In this burette a hand-turned 6 mm shaft drives a hollow sleeve through a one-way clutch, and the sleeve turns the pump's cam. Positions are x along the axis, from the cam's middle, positive to the right:

- left bush for a 10 mm journal, -27.1 to -24.2
- backstop clutch, whose rollers run directly on a 10 mm journal, -24.1 to -12.1
- cam, -5.7 to 5.7, bore 11.11 mm with a flat 5.1 mm from the axis; its hub runs on to -11.9, with a clearance bore of at least 11.6 mm
- right bush for a 12 mm journal, 12.5 to 17.9
- counter gear, 23 to 30, bore 13.91 mm with a flat at 6.4 mm
- drive clutch, 10 mm outside and 12 mm long, inside the sleeve under the gear.

The housing's walls are at x = ±31. Frame, bushes, backstop and cam are already in place when the sleeve is pushed in from the right, and the bushes' outer faces must then locate it endwise.

It carries 0.3 N·m, and up to 85 N from a roller in the cam at x = -3.8 or 3.8. The drive is dry, at 15 to 40 °C. Quantity: 4,000 a year.

Entry from the right decides the outline. The diameters grow from 10 to 11.2, 12 and 14 mm, so each seat passes freely through the bores before its own. A short cone leads the 11.2 mm seat into the cam.

The backstop's rollers wedge on the 10 mm journal, which must therefore be hard and round. I use 440C, turned, hardened and ground.

Cam and gear sit on knurled seats, each with a flat that carries torque. The 14 mm step starts at x = 18, 0.1 mm from the right bush. A groove 9 mm in diameter takes a clip outside the left bush, so the two hold the sleeve endwise.

The drive clutch is pressed into a 9.98 mm bore at the right end. The wall round it is 2.0 mm, and 1.4 mm at the gear's flat. The rest of the bore is 6.1 mm and carries the shaft.

With 85 N on the left roller, the left bush takes 40 N. Where the 10 mm journal ends, bending is 40 N x 18 mm / 85 mm³ = 8.5 MPa, far below what this steel bears.

The model, in OpenSCAD:

```openscad
// Cam sleeve. It's drawn along z, which is the brief's x: z = 0 is the cam's middle, and the gear's end is up.
// The seats of cam and gear are knurled, but drawn plain.

$fn = 96;

CAM_W = 11.4;
CAM_SEAT = 11.2;
CAM_FLAT = 5.1;
GEAR_SEAT = 14;
GEAR_FLAT = 6.4;
LEFT_JOURNAL = 10;
RIGHT_JOURNAL = 12;
CAM_LEAD = 2;
SLEEVE_END = 30.4;
SLEEVE_HEAD = 18;
SLEEVE_BORE = 6.1;
CLIP_X = -28.3;
CLIP_GROOVE = 9;
CLIP_W = 1.1;
FREEWHEEL_D = 10;
CLUTCH_W = 12;
GEAR_X = 25.5;

SEAT_START = -CAM_W / 2 - CAM_LEAD;
CHAMFER = 0.3;
eps = 0.01;

// A hole, d across, from z0 to z1.
module hole(d, z0, z1) {
    translate([0, 0, z0]) cylinder(d = d, h = z1 - z0);
}

// Cuts away everything beyond y = flat, from z0 to z1.
module flat_cut(flat, z0, z1) {
    translate([-GEAR_SEAT / 2, flat, z0]) cube([GEAR_SEAT, 2, z1 - z0]);
}

module body() {
    rotate_extrude()
        polygon([
            [0, -SLEEVE_END],
            [LEFT_JOURNAL / 2 - CHAMFER, -SLEEVE_END],
            [LEFT_JOURNAL / 2, -SLEEVE_END + CHAMFER],
            // clip groove
            [LEFT_JOURNAL / 2, CLIP_X - 0.1],
            [CLIP_GROOVE / 2, CLIP_X - 0.1],
            [CLIP_GROOVE / 2, CLIP_X + CLIP_W + 0.1],
            [LEFT_JOURNAL / 2, CLIP_X + CLIP_W + 0.1],
            [LEFT_JOURNAL / 2, SEAT_START],
            // leads into the cam
            [CAM_FLAT + 0.05, SEAT_START],
            [CAM_SEAT / 2, -CAM_W / 2],
            [CAM_SEAT / 2, CAM_W / 2],
            [RIGHT_JOURNAL / 2, CAM_W / 2],
            [RIGHT_JOURNAL / 2, SLEEVE_HEAD],
            [GEAR_SEAT / 2, SLEEVE_HEAD],
            [GEAR_SEAT / 2, SLEEVE_END - CHAMFER],
            [GEAR_SEAT / 2 - CHAMFER, SLEEVE_END],
            [0, SLEEVE_END]
        ]);
}

difference() {
    body();
    flat_cut(CAM_FLAT, SEAT_START - eps, CAM_W / 2);
    flat_cut(GEAR_FLAT, GEAR_X - 2.5, SLEEVE_END + eps);
    hole(SLEEVE_BORE, -SLEEVE_END - eps, SLEEVE_END + eps);
    hole(FREEWHEEL_D - 0.02, SLEEVE_END - CLUTCH_W, SLEEVE_END + eps);
}
```
